When a vacuum interrupter breaks 31.5 kA, this part catches the contacts' metal vapour before it coats the insulating tubes. Heights are from the fixed contact's face, up positive.

- **Contacts:** 58 mm round. The moving face is at -9 mm when open. The fixed contact's back is at +24 mm, and a 28 mm stem runs up from +32 mm.
- **Support:** a ring of 70.1 mm bore grips the part from -5 to -1.5 mm. The part enters it from below.
- **Tubes:** 78 mm bore, from -77 to +63.5 mm; no contact with them.
- **Below:** a moving cup, 58 mm round from -38 mm down and curled out to 62 mm at its foot, from -57.5 to -60 mm, rises 9 mm on closing.
- **Getter:** a ring of 64 mm sits on the upper end.
- **Voltage:** 75 kV impulse across the open contacts; the part floats at about half.
- **Conditions:** high vacuum; furnace at 800 °C.
- **Number:** 6,000 a year, without large press tools.

Vapour leaves the gap sideways, so the shield is a sleeve round both contacts, from 41.5 mm above the datum to 43.5 mm below. Its 68 mm bore leaves 5 mm beside the contacts.

With the shield at half voltage, those 5 mm see about 37.5 / 5 = 7.5 kV/mm. A cut sheet edge would multiply that locally, so neither edge lies this close to a contact. The skirt is curled outward to 74 mm, still 2 mm clear of the tubes. The upper end closes in to a 54 mm throat, rolled 5 mm down into the shield over a 3 mm radius and 13 mm clear of the stem.

The body is 70 mm outside to suit the ring. The wider curl is at the bottom, so the shield still enters from below.

I have it spun from 1 mm 304L, which stands the furnace and the vapour. Spinning needs formers instead of a deep press tool.

The part in build123d (millimetres):

```python
"""Arc shield. Its origin is the middle of its upper end, 41.5 above the fixed contact's face; z points up. Its skirt is curled and its throat rolled in, so that the contacts' gap, and no edge, sets the withstand."""

import math
from build123d import *

CAP_T = 1
ARC_SHIELD = (70, 85, 54)
CURL_R, CURL_LEG, THROAT_R, THROAT_DEPTH = 1.5, 1, 3, 5  # the shield's two rims


def outline(points):
    """A face through corners (u, v) or (u, v, radius)."""
    corners = []
    for before, here, after in zip(points[-1:] + points[:-1], points, points[1:] + points[:1]):
        p = Vector(here[:2])
        if len(here) < 3:
            corners.append((p, None, p))
            continue
        a, b = (Vector(before[:2]) - p).normalized(), (Vector(after[:2]) - p).normalized()
        half = math.acos(a.dot(b)) / 2
        run = here[2] / math.tan(half)
        corners.append((p + a * run, p + (a + b).normalized() * here[2] * (1 / math.sin(half) - 1), p + b * run))
    edges = []
    for (start, middle, end), following in zip(corners, corners[1:] + corners[:1]):
        if middle is not None:
            edges.append(Edge.make_three_point_arc(start, middle, end))
        if (following[0] - end).length > 1e-6:
            edges.append(Edge.make_line(end, following[0]))
    return Face(Wire(edges))


def turned(points, mode=Mode.ADD, on=Plane.XY):
    """Revolves corners (radius, height) about the normal of a plane."""
    revolve(on * (Plane.XZ * outline(points)), Axis(on.origin, on.z_dir), mode=mode)


def shield_rim(d, length):
    """The skirt's edge, curled outward and up."""
    r, t, tip = d / 2, CAP_T, CURL_R + CURL_LEG - length
    out = r - t + 2 * CURL_R
    return [(r - t, -length, CURL_R), (out, -length, CURL_R), (out, tip), (out - t, tip), (out - t, t - length, CURL_R - t), (r, t - length, CURL_R - t)]


(d, length, hole), t = ARC_SHIELD, CAP_T
r, h = d / 2, hole / 2
throat = [(h, 0, THROAT_R), (h, -THROAT_DEPTH), (h + t, -THROAT_DEPTH), (h + t, -t, THROAT_R - t)]
with BuildPart() as part:
    turned([*throat, (r - t, -t, 3 * t), *shield_rim(d, length), (r, 0, 4 * t)])

result = part.part
```
